This part passes the chain's torque to the live rear axle of an outdoor robot. Take the outboard face of the sprocket as datum. The sprocket is a plate 5.3 mm thick with a 50 mm bore and four 6.6 mm holes on a radius of 33. The axle is 20 mm, with a 6 x 6 x 40 key that stands 2.5 mm proud between 3 and 43 mm outboard. The part is clamped endways between a 25 mm collar, 5.65 mm inboard, and the wheel's hub, 48.35 mm outboard. Torque is 46 N m running, 110 at the peak and 128 when the parking brake holds, in either direction. Production is 50 a year.

The key decides whether aluminium will do. At 128 N m it pushes with 12.8 kN on a flank of 34 x 2.5 mm, or 151 MPa. 6061-T6 yields at about 275, so a light turned hub is enough.

The sprocket is centred on a spigot of 49.96 mm and seats on a flange of 80 mm. The spigot and the bore are turned in one chucking, so the teeth run true to the axle. The flange is 12 mm thick, which gives four M6 screws up to two diameters of thread.

Outboard the hub narrows to a 38 mm barrel. This leaves 6 mm of metal over the keyway and a broad face for the wheel's hub to clamp. The total length is 54 mm, so the hub also acts as the spacer. The keyway is broached right through.

The part in CadQuery (millimetres):

```python
"""Sprocket hub. Keyed to the live axle; the sprocket seats on z = 0, the wheel lies toward +z."""

import cadquery as cq

REAR_TRACK = 570
RIM_T = 2
HUB_FLANGE_Z = (26, 38)
KEYED_D = 38
WHEEL_Z = HUB_FLANGE_Z[1] + RIM_T  # middle of the wheel along the hub
AXLE_D = 20
AXLE_TUBE_L = 372
REAR_HUB_X = REAR_TRACK / 2 - WHEEL_Z
KEY = 6
KEY_TOP = 12.8
CHAIN_X = -194
SPROCKET_T = 5.3
SPROCKET_FLANGE, SPROCKET_SPIGOT, SPROCKET_COLLAR_L = (80, 12), 50, 5
SPROCKET_BOLTS = (33, 45, 360, 4)  # radius, first angle, sweep, count

SPROCKET_SEAT = SPROCKET_T / 2 - CHAIN_X
SPROCKET_HUB_Z = (AXLE_TUBE_L / 2 + SPROCKET_COLLAR_L - SPROCKET_SEAT, REAR_HUB_X - SPROCKET_SEAT)

first, last = SPROCKET_HUB_Z
flange_d, flange_t = SPROCKET_FLANGE

spigot = (
    cq.Workplane("XY", origin=(0, 0, first))
    .circle(SPROCKET_SPIGOT / 2 - 0.02)
    .extrude(-first)
    .edges("<Z")
    .chamfer(0.5)
)
keyed_end = (
    cq.Workplane("XY", origin=(0, 0, flange_t))
    .circle(KEYED_D / 2)
    .extrude(last - flange_t)
    .edges(">Z")
    .chamfer(1)
)
bolt_holes = cq.Workplane("XY").polarArray(*SPROCKET_BOLTS).circle(6 / 2).extrude(flange_t)
keyway = (
    cq.Workplane("XY", origin=(0, 0, first))
    .box(KEY_TOP, KEY, last - first, centered=(False, True, False))
)

hub = (
    cq.Workplane("XY")
    .circle(flange_d / 2)
    .extrude(flange_t)
    .edges("<Z")
    .chamfer(0.5)
    .edges(">Z")
    .chamfer(1)
    .union(spigot)
    .union(keyed_end)
    # through bore with a lead-in at each end
    .faces("<Z")
    .workplane(origin=(0, 0, first))
    .hole(AXLE_D)
    .edges(cq.selectors.RadiusNthSelector(0))
    .chamfer(0.8)
    .cut(bolt_holes)
    .cut(keyway)
)

result = hub
```
